A sheet steel control box on a spray vehicle gets hosed down, and its open front needs a seat for the lid. The box is 310 x 200 mm outside at the mouth, of 1.5 mm steel, and can be welded to.

The lid is flat, and its outline will follow yours. Between them lies closed-cell foam, 5 mm thick and squeezed to 3.5 mm. M6 screws from the front hold the lid, each through a 12 mm spacer ring that sets the squeeze. Their threads must be in your part, and the screws must stay outside the sealed room. The electronics go in through the mouth, so don't narrow it. At one end a frame tube stands 185 mm from the box's middle. The box stands on a tray, whose front edge lies 5 mm behind the mouth and is folded down 25 mm. One to a machine, 150 a year.

Foam seals only on a flat, unbroken face, so the seat is a single frame cut from 2 mm DC01 and welded round the mouth. Laser cutting gives it in one piece, with no corner joints to leak.

Its window is 307 x 197 mm, flush with the inside of the box. Outside it measures 354 x 244 mm with 22 mm corners, which leaves 8 mm to the frame tube. That makes a band 23.5 mm wide for foam and screws.

Eight screws hold the lid, three along each long side at 140 mm spacing and one in the middle of each end. They sit 12 mm outside the box's walls, so a leak along a thread stays outside, and the nuts clear the box's sheet. The lower three stand 4 mm out from the frame's back, which leaves 1 mm to the tray's fold, so their screws must end less than 5 mm behind the frame. Two millimetres hold too few turns of M6, so the holes are 8.7 mm and take pressed-in clinch nuts before welding.

CAD program (CadQuery, mm):

```python
"""Cabinet rim."""

import cadquery as cq

THIN = 1.5
SHEET = 2
CLINCH_HOLE = 8.7
CABINET = (310, 200, 120)
CABINET_RIM = 22
CABINET_BOLTS = (-CABINET[0] / 2 - 12, CABINET[0] / 2 + 12)
LID_SCREWS = [(u, 0) for u in CABINET_BOLTS] + [(u, side * (CABINET[1] / 2 + 12)) for side in (-1, 1) for u in (-140, 0, 140)]
t = SHEET
hole = CLINCH_HOLE

window = (
    cq.Workplane("XY")
    .rect(CABINET[0] - 2 * THIN, CABINET[1] - 2 * THIN)
    .extrude(t)
    .edges("|Z")
    .fillet(2)
)

result = (
    cq.Workplane("XY")
    .rect(CABINET[0] + 2 * CABINET_RIM, CABINET[1] + 2 * CABINET_RIM)
    .extrude(t)
    .edges("|Z")
    .fillet(CABINET_RIM)
    .cut(window)
    .cut(cq.Workplane("XY").pushPoints(LID_SCREWS).circle(hole / 2).extrude(t))
)
```
